This is the last step gear before the output in a robot's wheel gearbox, and the most heavily loaded one on a pin. Heights are from the motor's mounting face.

- It turns on a fixed 2 mm steel pin, between bosses that end at 2.2 and 10.1 mm.
- Driving it: an acetal pinion, module 0.6, 12 teeth, profile shift +0.35, 13.8 mm away, teeth from 6.6 to 10.4 mm.
- Driven by it: an acetal wheel, module 0.8, 34 teeth, shift −0.35, 18.4 mm away on the opposite side, teeth from 2.5 to 6.4 mm.
- A 12 mm boss stands round that wheel's axis from 6.7 mm up.

All teeth have a 20° pressure angle. Torque is 0.042 N m in normal running at 230 rpm, and 0.21 N m in a short stall. It runs in grease. Quantity: 200,000 a year.

Both meshes add up to 46 teeth, so the gear carries a 34-tooth wheel and a 12-tooth pinion, shifted −0.35 and +0.35 to match their partners. They are moulded as one piece, so no joint has to pass the torque.

Both partners are acetal, so this gear is PA6: unlike plastics wear less against each other. The wheel is 3 mm wide, from 6.9 to 9.9 mm, and clears the neighbouring boss by 1.8 mm. The pinion fills the rest, down to 2.4 mm, and covers the driven teeth fully. That leaves 0.2 mm of end play on each side.

A stall puts 0.21 / 0.0048 = 44 N on the pinion. Over 3.9 mm of face, with a form factor of 0.3, that is about 47 MPa. Dry nylon stands it; moist nylon is near its limit, so stalls must stay short. Normal running gives 9 MPa.

The bore is 2.25 mm at both mouths and narrows slightly to the middle, so that the core pins draw.

The model, in CadQuery:

```python
"""Third gear."""

import math
import cadquery as cq

STEEP = 0.6
PINION, GEAR, SHIFT, MODULES = 12, 34, 0.35, (0.5, 0.5, 0.6, 0.8)  # four stages, 64:1
GEAR_SPANS = [(2.6, 5.1, 13.2), (12.9, 10.4, 6.6), (9.9, 6.9, 2.4)]  # wheel's face, its back, pinion's end
PIN_D = 2


def polar(r, angle, x=0, y=0):
    return x + r * math.cos(math.radians(angle)), y + r * math.sin(math.radians(angle))


def teeth(z, module, count, shift, gap_first=False):
    """Involute teeth of 20 degrees, thinned for the backlash of moulded wheels."""
    pitch, pressure = module * count / 2, math.radians(20)
    base, tip, root = pitch * math.cos(pressure), pitch + module * (0.95 + shift), pitch - module * (1.25 - shift)

    def roll(r):
        a = math.acos(min(base / r, 1))
        return math.tan(a) - a

    def half(r):
        return math.degrees((math.pi / 2 + 2 * shift * math.tan(pressure) - 0.12) / count + roll(pitch) - roll(r))

    flank = (root, (max(root, base) + tip) / 2 - 0.15 * module, tip)
    outline = cq.Workplane("XY", origin=(0, 0, z))
    for k in range(count):
        mid = 360 / count * (k + 0.5 * gap_first)
        rise = [polar(r, mid - half(r)) for r in flank]
        fall = [polar(r, mid + half(r)) for r in flank[::-1]]
        outline = outline.lineTo(*rise[0]) if k else outline.moveTo(*rise[0])
        outline = outline.threePointArc(*rise[1:]).lineTo(*fall[0]).threePointArc(*fall[1:])
    return outline.close()


def step_gear(wheel_module, pinion_module, span):
    face, back, end = span
    wheel = teeth(back, wheel_module, GEAR, -SHIFT, True).extrude(face - back)
    pinion = teeth(end, pinion_module, PINION, SHIFT).extrude(back - end)

    # the bore narrows from both mouths to the middle
    mouth_r, middle = (PIN_D + 0.25) / 2, (face + end) / 2
    waist_r = mouth_r - abs(face - end) / 2 * math.tan(math.radians(STEEP))
    bore = (
        cq.Workplane("XZ")
        .polyline([(0, end), (mouth_r, end), (waist_r, middle), (mouth_r, face), (0, face)])
        .close()
        .revolve(360, (0, 0), (0, 1))
    )
    return wheel.union(pinion).cut(bore)


result = step_gear(*MODULES[2:4], GEAR_SPANS[2])
```
